This is the main part of a tilting pot that stores a BT40 toolholder. Distances are x from the bore axis toward the pivot, and z behind the gauge line.

1. Holder: 7:24, 44.45 at z 0, 65.4 long. The flange is 2 ahead; its drive slot, 90° round from the pivot, is 16.1 wide with its floor 22.6 from the axis.
2. Gripper: 53 across, front face at z 84, with arms at 45° and 90° to the pivot plane. Two 3.5 thread-forming screws, 20.5 either side of that plane, reach 9.6 past its face.
3. Rear plug: 53.2 across, squared out 26 wide toward the pivot, its rim ending at z 104.5 and its crest at z 111.5.
4. Pivot: x 62.7, z 91; sleeve 9.88 × 26.4 with a central waist 9.2 × 2.5; blocks 29 apart.
5. Roller: x 96.5, z 53; 28 across, 17.4 long, on an 8 h6 pin with retainers 36.4 apart.
6. Stop ring at x 43.5, z 0 to 5. The pot swings 90° away from it, until a second stop meets the arm at x 66.5, z 69.9 to 73.
7. Loads toward the mouth: 400 N on the gripper, 750 N on the roller.
8. Width up to 63; coolant, 60 °C; 30,000 a year.

Socket, arm and clevis are one injection moulding in PA6-GF30, so the taper, pivot and roller holes need no machining.

A full cone would leave about 17 mm of wall at its small end, and 10 mm under the last pockets. I keep a full band for 10 mm, then eight lands with draining flutes between. Pockets in the outside of the 60 mm barrel leave ribs from 2.2 mm thick.

Behind the socket, six ribs carry the gripper's arms against the 400 N pull, and two 8 mm bosses with 2.8 pilots take the screws.

The arm bends most at the pivot, so two side walls and a middle web run its full depth there. The hub is 28.4 wide. Its 10 mm bore has a bead 0.22 high that snaps into the sleeve's waist.

The cheeks stand 18 apart at the roller and 36 over their outsides. Their holes, 7.96 at nominal size, grip the pin lightly. An 18 mm lug meets the stop ring. The key is 15.9 wide at its root, with 1.6 chamfers to find the slot.

CAD program (build123d, mm):

```python
"""Body. Z runs back from the gauge line; the pivot lies toward -X, so the brief's x is -X here, and the key toward -Y."""

from math import acos, copysign, degrees, hypot, radians, sqrt, tan
from build123d import *

DRAFT, CORE_DRAFT = 1, 0.6
SLOPE, CORE_SLOPE = tan(radians(DRAFT)), tan(radians(CORE_DRAFT))
WALL, RIB = 3, 2.2
EDGE_R, FLOOR_EDGE_R, POCKET_R, BLEND_R, CHAMFER = 0.7, 0.5, 1.4, 5, 0.4
SUNK = 0.1  # blends and the key run out just under the barrel's skin
GAUGE_R, TAPER, TAPER_L = 44.45 / 2, 7 / 48, 65.4
BAND_L, LANDS, LAND_W = 10, 8, 3  # behind a full band at the mouth the taper runs on as lands, which drain between them
NOSE_Z, NOSE_R = 70, 19  # where the mouth's core ends in the rear one
COLLAR_R = 12.3  # clears the pull stud's 23 collar
KEY_W, KEY_H, KEY_INNER, KEY_CHAMFER = 15.9, 8.5, 25, 1.6
BARREL_R, LENGTH = 30, 104.5
RIM_H, RIBBED_H = 5, 58
LEDGE_Z = RIBBED_H + WALL
RING_Z, RING_PITCH, RING_COUNT = 17.5, 13.75, 3
SIDE_RIB_X = 17.5
FLOOR_R, FLARE_R, FLARE_Z = 24, 25.4, 12
SPINE_X, SPINE_W = -25.7, 24
STUB_D = 10
STUB_CORE, STUB_CORE_X, STUB_CORE_Y, STUB_CORE_PITCH = (3.6, 2.2), 25.7, -1.5, 5  # one each side of the ring rib
LUG_R, LUG_W, LUG_BLEND_R = 43.5, 18, 3
ARM_W, CLEVIS_W, GAP_W = 28, 36, 18
PIVOT, BOSS_R, BOSS_H = (-62.7, 91), 11.2, 0.2
KNEE, KNEE_R = (-67.3, 104), 11
AXLE, CHEEK_R, NECK_ANGLE, NECK_R = (-96.5, 53), 10, 20, 3
UNDER_Z = 73
THROAT = [(-40.5, UNDER_Z), (-30.7, 65.7), (SPINE_X, 49)]
SHOULDER, SHOULDER_R = [(-56.5, 68.5), (-76.5, 80), (-95, 75)], 2
STOP_X, STOP_Z, STOP_W, STOP_H = -67.5, 69.5, 18, 1
ARM_POCKETS = [[(-49.5, 98.5), (-48.5, 89.7), (-29.5, 89.7), (-29.5, 98.5)],
               [(-49.5, 86.3), (-52.5, 78.5), (-43.5, 76.5), (-32.7, 86.3)],
               [(-29, 86.5), (-39, 75), (-29, 72)]]
ARM_POCKET_R = 1
WEB, HUB_R = 5, 7.4
CHANNEL = [(-110, 37), (-81.5, 38), (-81.5, 64), (-71, 71), (-71, 76.2), (-55.5, 76.5), (-52.7, 83.2), (-110, 84)]
SLOT = [(-88, 105), (-87.5, 81.5), (-70.5, 81.5), (-70.2, 99), (-55.2, 99), (-54.9, 81.5), (-52.7, 81.5), (-51.8, 105)]
CHEEK_CORE = [(-110, 59.3), (-87, 59.6), (-71, 70.5), (-71, 73.5), (-77, 75.2), (-110, 75.6)]
CHEEK_CORE_W = 3.4
FORK_ROOM = 26  # the middle web ends this far from the axle, clear of the magazine's fork
PIVOT_HOLE = 10
BEAD_H = 0.22
BEAD_W = 2
ROLLER_R = 14
PIN_HOLE = 7.96
SEAT_Z, SEAT_R, SEAT_RIBS = 84, 26.6, 6
ROOT_W, ROOT_R = 26, 5  # the barrel's bore is squared out at the arm's root, which keys the insert
BALLS = 4
CARRIER_TURN = 180 / BALLS
LOCK_R = 20.5
PILOT_D, PILOT_L, LOCK_BOSS_D = 2.8, 11.5, 8
LOCKS = [(0, side * LOCK_R) for side in (1, -1)]
ON_BASE = (Align.CENTER, Align.CENTER, Align.MIN)
HANGING = (Align.CENTER, Align.CENTER, Align.MAX)


def bore_r(z):
    return GAUGE_R - TAPER * z


def turned(*corners):
    """A solid of revolution about Z from (radius, height) corners."""
    with BuildPart() as part:
        with BuildSketch(Plane.XZ):
            Polygon(*corners, align=None)
        revolve(axis=Axis.Z)
    return part.part


def drafted(sketch, plane, depth):
    """A flat sketch, stood on a plane and extruded with mould draft."""
    with BuildPart() as prism:
        extrude(sketch, depth, dir=(0, 0, 1))
        draft(prism.faces().filter_by(Plane.XY, reverse=True), Plane.XY, copysign(DRAFT, depth))
    return plane * prism.part


def blade(plane, thickness, depth, angle=CORE_DRAFT):
    """A wide slab that stands on a plane and thins toward its tip."""
    with BuildPart() as slab:
        with BuildSketch(Plane.YZ):
            Trapezoid(thickness, depth, 90 - angle, align=(Align.CENTER, Align.MIN))
        extrude(amount=LENGTH, both=True)
    return plane * slab.part


def both_sides(half):
    return [half, half.mirror(Plane.XZ)]


def arm_outline():
    """Side view of the cranked arm, running down into the socket's spine."""
    axle, rise = Vector(AXLE), Vector(KNEE) - Vector(AXLE)
    heel = axle + rise.normalized().rotate(Axis.Z, degrees(acos(CHEEK_R / rise.length))) * CHEEK_R
    neck = axle + Vector(CHEEK_R, 0).rotate(Axis.Z, NECK_ANGLE)
    with BuildSketch() as outline:
        with BuildLine():
            Polyline(THROAT[2], (SPINE_X, WALL), (-SIDE_RIB_X, WALL), (-SIDE_RIB_X, KNEE[1]), KNEE, heel)
            TangentArc(heel, neck, tangent=heel - Vector(KNEE))
            Polyline(neck, (STOP_X, STOP_Z), (STOP_X, UNDER_Z), THROAT[0])
            ThreePointArc(THROAT)
        make_face()
        for corner, radius in ((KNEE, KNEE_R), (THROAT[0], KNEE_R), (neck, NECK_R), ((STOP_X, UNDER_Z), EDGE_R)):
            fillet(outline.vertices().sort_by_distance(corner)[0], radius)
    return outline.sketch


def arm_half():
    """One side of the arm: clevis cheek, sunk flank that blends into the barrel, pivot boss and stop pad."""
    flank = Plane.XY.offset(ARM_W / 2)
    root = BLEND_R - sqrt((BARREL_R + BLEND_R - SUNK) ** 2 - (ARM_W / 2 + BLEND_R) ** 2)
    root_w = (ARM_W / 2 + BLEND_R) * BARREL_R / (BARREL_R + BLEND_R)
    with BuildPart() as relief:
        with BuildSketch(flank):
            Polygon((root, 0), (root, 2 * LENGTH), (SHOULDER[-1][0], 2 * LENGTH), *SHOULDER[::-1], (SHOULDER[0][0], 0), align=None)
            fillet(vertices().sort_by_distance(SHOULDER[1])[0], BLEND_R)
        extrude(amount=2 * BLEND_R)
        fillet(relief.edges().group_by(Axis.Z)[0].sort_by(Axis.X)[-1], BLEND_R)
        fillet(relief.edges().group_by(Axis.Z)[0].filter_by_position(Axis.Y, STOP_Z, PIVOT[1]), SHOULDER_R)
    with BuildPart() as arm:
        add(drafted(arm_outline(), Plane.XY, CLEVIS_W / 2))
        add(relief.part, mode=Mode.SUBTRACT)
        fillet([e for e in arm.edges() if e.bounding_box().min.Z > 1 and e.center().X < SPINE_X and e.center().Y > RING_Z], EDGE_R)
        with Locations((0, 0, root_w)):
            Box(2 * BARREL_R, 2 * LENGTH, BLEND_R, align=ON_BASE, mode=Mode.SUBTRACT)
        with BuildSketch(mode=Mode.PRIVATE) as front:
            Rectangle(2 * BARREL_R, 2 * RIBBED_H)
        add(drafted(front.sketch, Plane.XY.offset(CLEVIS_W / 2), (SPINE_W - CLEVIS_W) / 2), mode=Mode.SUBTRACT)
        with Locations(flank * Pos(PIVOT)):
            Cone(BOSS_R, BOSS_R - BOSS_H, BOSS_H, align=ON_BASE)
        with BuildSketch(mode=Mode.PRIVATE) as pad:
            with Locations((STOP_X, STOP_Z + CHAMFER)):
                Rectangle(2 * STOP_H, UNDER_Z - STOP_Z + 1, align=(Align.CENTER, Align.MIN))
        add(drafted(pad.sketch, Plane.XY, STOP_W / 2))
    return Plane.XZ * arm.part


def arm_pocket(corners):
    with BuildSketch() as outline:
        Polygon(*corners, align=None)
        fillet(outline.vertices(), ARM_POCKET_R)
    with BuildPart() as pocket:
        add(drafted(outline.sketch, Plane.XZ.offset(ARM_W / 2 + 1), (RIB - ARM_W) / 2 - 1))
        fillet(pocket.faces().sort_by(Axis.Y)[-1].edges(), FLOOR_EDGE_R)
    return pocket.part


def arm_core(corners, width, pull, rounded, corner_r, edge_r=0):
    """A core with that side view, which thins away from its pull; edge_r rounds its upper edges."""
    root = Plane.XZ.from_local_coords(corners[0]) + pull
    with BuildPart() as core:
        with BuildSketch(Plane.XZ) as side:
            Polygon(*corners, align=None)
            for corner in rounded:
                fillet(side.vertices().sort_by_distance(corner)[0], corner_r)
        extrude(amount=width, both=True)
        add(blade(Plane(root, pull.cross(Vector(0, 1, 0)), -pull), width, LENGTH), mode=Mode.INTERSECT)
        if edge_r:
            fillet(core.faces().filter_by(lambda f: f.normal_at().Z > 0.99).edges().sort_by(SortBy.LENGTH)[-2:], edge_r)
    return core.part


def arm_channel():
    """The roller's gap, which runs on under the pivot's hub, and the slots in the cheeks."""
    pull = Vector(-1, 0, 0)
    cheek = Pos(0, ARM_W / 2) * arm_core(CHEEK_CORE, CHEEK_CORE_W, pull, CHEEK_CORE[1:5], SHOULDER_R, ARM_POCKET_R)
    return [arm_core(CHANNEL, GAP_W + 2 * CORE_SLOPE * ROLLER_R, pull, CHANNEL[3:6], SHOULDER_R, POCKET_R), *both_sides(cheek)]


def arm_slot():
    """Coring over the pivot's hub, open into the channel so that it drains."""
    return arm_core(SLOT, GAP_W, Vector(0, 0, 1), SLOT[3:5], HUB_R)


def arm_web():
    """The middle web, between the two grooves."""
    pull = Vector(-1, 0, 1).normalized()
    with BuildPart() as web:
        add(blade(Plane(Plane.XZ.from_local_coords(PIVOT) - GAP_W * pull, (1, 0, 1), pull), WEB, CLEVIS_W, DRAFT))
        split(bisect_by=Plane(Plane.XZ.from_local_coords(AXLE), z_dir=(1, 0, 1)).offset(FORK_ROOM))
    return web.part


def stub_core():
    with BuildSketch() as core:
        with Locations((STUB_CORE_X, RING_Z)), GridLocations(0, STUB_CORE_PITCH, 1, 2):
            RectangleRounded(*STUB_CORE, EDGE_R)
    with BuildPart() as pins:
        add([drafted(cell, Plane.XZ.offset(-SIDE_RIB_X - 1), SIDE_RIB_X + 1 - STUB_CORE_Y) for cell in core.faces()])
    return pins.part


def pocket_rows():
    """Middle and height of each row of pockets."""
    levels = [RIM_H - RIB / 2, *(RING_Z + k * RING_PITCH for k in range(RING_COUNT)), RIBBED_H + RIB / 2]
    return [((low + high) / 2, high - low - RIB) for low, high in zip(levels, levels[1:])]


def pocket_floor():
    return turned((0, 0), (FLARE_R, 0), (FLOOR_R, FLARE_Z), (FLOOR_R, LENGTH), (0, LENGTH))


def spine_pockets():
    """A column of shallow pockets in the spine, under the arm."""
    with BuildSketch() as column:
        for middle, height in pocket_rows():
            with Locations((0, middle)):
                RectangleRounded(GAP_W - 1, height - POCKET_R, POCKET_R)
    with BuildPart() as pockets:
        add([drafted(cell, Plane.YZ.offset(-BARREL_R), BARREL_R - SIDE_RIB_X) for cell in column.faces()])
        add(pocket_floor(), mode=Mode.SUBTRACT)
    return pockets.part


def rib_pockets():
    """Four rows of four pockets on one side of the socket."""
    ribs = [-2 * BARREL_R, -SIDE_RIB_X, 0, SIDE_RIB_X, 2 * BARREL_R]
    with BuildSketch() as grid:
        for middle, height in pocket_rows():
            for left, right in zip(ribs, ribs[1:]):
                with Locations(((left + right) / 2, middle)):
                    RectangleRounded(right - left - RIB, height, POCKET_R)
    with BuildPart() as pockets:
        add([drafted(cell, Plane.XZ.offset(-BARREL_R), BARREL_R) for cell in grid.faces()])
        add(pocket_floor(), mode=Mode.SUBTRACT)
        with Locations((BARREL_R, 0, 0)):
            Box(BARREL_R, RIB, LENGTH, align=ON_BASE, mode=Mode.SUBTRACT)
        with Locations(Plane.YZ.offset(SIDE_RIB_X) * Pos(0, RING_Z)):
            Cylinder(STUB_D / 2, BARREL_R, align=ON_BASE, mode=Mode.SUBTRACT)
    return pockets.part


def socket_core():
    """The round steel that forms the socket, before the lands are sunk into it."""
    return turned((0, 0), (GAUGE_R, 0), (bore_r(BAND_L), BAND_L),
                  (bore_r(BAND_L) - CORE_SLOPE * (LEDGE_Z - BAND_L), LEDGE_Z), (NOSE_R, NOSE_Z), (0, NOSE_Z))


def socket_room():
    """The BT40 taper, and the flutes between its lands."""
    with BuildPart() as room:
        add(socket_core())
        with PolarLocations(0, LANDS // 2, angular_range=180):
            add(blade(Plane.XY.offset(NOSE_Z).reverse(), LAND_W + 2 * CORE_SLOPE * (NOSE_Z - RIBBED_H), NOSE_Z - BAND_L), mode=Mode.SUBTRACT)
        add(turned((0, 0), (GAUGE_R, 0), (bore_r(TAPER_L), TAPER_L), (COLLAR_R, NOSE_Z), (0, NOSE_Z)))
    return room.part


def seat_outline():
    with BuildSketch() as outline:
        Circle(SEAT_R)
        RectangleRounded(SEAT_R + SUNK, ROOT_W, ROOT_R, align=(Align.MAX, Align.CENTER))
    return outline.sketch


def rear_room():
    """The barrel's bore, with the ribs and screw bosses that the gripper sits on."""
    height = SEAT_Z - LEDGE_Z
    with BuildPart() as room:
        extrude(Pos(0, 0, LEDGE_Z) * seat_outline(), LENGTH - LEDGE_Z)
        draft(room.faces().filter_by(Plane.XY, reverse=True), Plane.XY.offset(SEAT_Z), -CORE_DRAFT)
        with PolarLocations(0, SEAT_RIBS // 2, CARRIER_TURN, 180 - CARRIER_TURN):
            add(blade(Plane.XY.offset(LEDGE_Z), LAND_W + 2 * CORE_SLOPE * WALL, height), mode=Mode.SUBTRACT)
        with Locations((0, 0, LEDGE_Z)), Locations(*LOCKS):
            Cone(LOCK_BOSS_D / 2 + CORE_SLOPE * height, LOCK_BOSS_D / 2, height, align=ON_BASE, mode=Mode.SUBTRACT)
        with Locations((0, 0, SEAT_Z)), Locations(*LOCKS):
            Cone(PILOT_D / 2 - CORE_SLOPE * PILOT_L / 2, PILOT_D / 2 + CORE_SLOPE * PILOT_L / 2, PILOT_L, align=HANGING)
        add(turned((0, NOSE_Z), (COLLAR_R, NOSE_Z), (COLLAR_R + SLOPE * height, SEAT_Z), (0, SEAT_Z)))
        add(socket_core(), mode=Mode.SUBTRACT)
    return room.part


def drive_key():
    with BuildSketch() as root:
        Circle(BARREL_R - SUNK / 2)
        with Locations((0, -KEY_INNER)):
            Rectangle(KEY_W, BARREL_R, align=(Align.CENTER, Align.MAX), mode=Mode.INTERSECT)
    with BuildPart() as key:
        add(drafted(root.sketch, Plane.XY.offset(EDGE_R), -EDGE_R - KEY_H))
        chamfer(key.edges().group_by(Axis.Z)[0].filter_by(Axis.Y), KEY_CHAMFER)
    return key.part


def sleeve_seat():
    with BuildPart() as seat:
        Cylinder(PIVOT_HOLE / 2, CLEVIS_W)
        with BuildSketch():
            Circle(PIVOT_HOLE)
            with Locations((0, -BEAD_H)):
                Circle(PIVOT_HOLE / 2, mode=Mode.SUBTRACT)
        extrude(amount=BEAD_W / 2, both=True, mode=Mode.SUBTRACT)
    return Plane.XZ * Pos(PIVOT) * seat.part


with BuildPart() as body:
    # Lug and barrel; the pockets leave the ribs and the lug's top face
    with BuildSketch() as mouth:
        Circle(LUG_R)
        Rectangle(2 * LUG_R, LUG_W, align=(Align.MAX, Align.CENTER), mode=Mode.INTERSECT)
        Circle(BARREL_R)
        fillet([v for v in mouth.vertices() if abs(v.Y) > 1], LUG_BLEND_R)
        Circle(BARREL_R, mode=Mode.SUBTRACT)
    extrude(amount=2 * RIM_H)
    Cylinder(BARREL_R, LENGTH, align=ON_BASE)
    add(both_sides(rib_pockets()), mode=Mode.SUBTRACT)
    skin = [e for e in body.edges() if all(hypot(p.X, p.Y) > BARREL_R - 0.01 for p in (e @ 0, e @ 1))]
    fillet([e for e in skin if abs(e.center().Y) > 0.01 or e.is_closed], EDGE_R)
    # Arm, key, BT40 taper, coring and cross holes
    add([*both_sides(arm_half()), drive_key()])
    add([side for corners in ARM_POCKETS for side in both_sides(arm_pocket(corners))], mode=Mode.SUBTRACT)
    add([socket_room(), rear_room(), arm_slot() + arm_channel() - arm_web(), spine_pockets(), stub_core()], mode=Mode.SUBTRACT)
    fillet(body.faces().filter_by(Plane.XY).sort_by_distance((GAUGE_R + 1, 0, 0))[0].inner_wires().edges(), EDGE_R)
    add(sleeve_seat(), mode=Mode.SUBTRACT)
    with Locations(Plane.XZ * Pos(AXLE)):
        Hole(PIN_HOLE / 2)

result = body.part
```
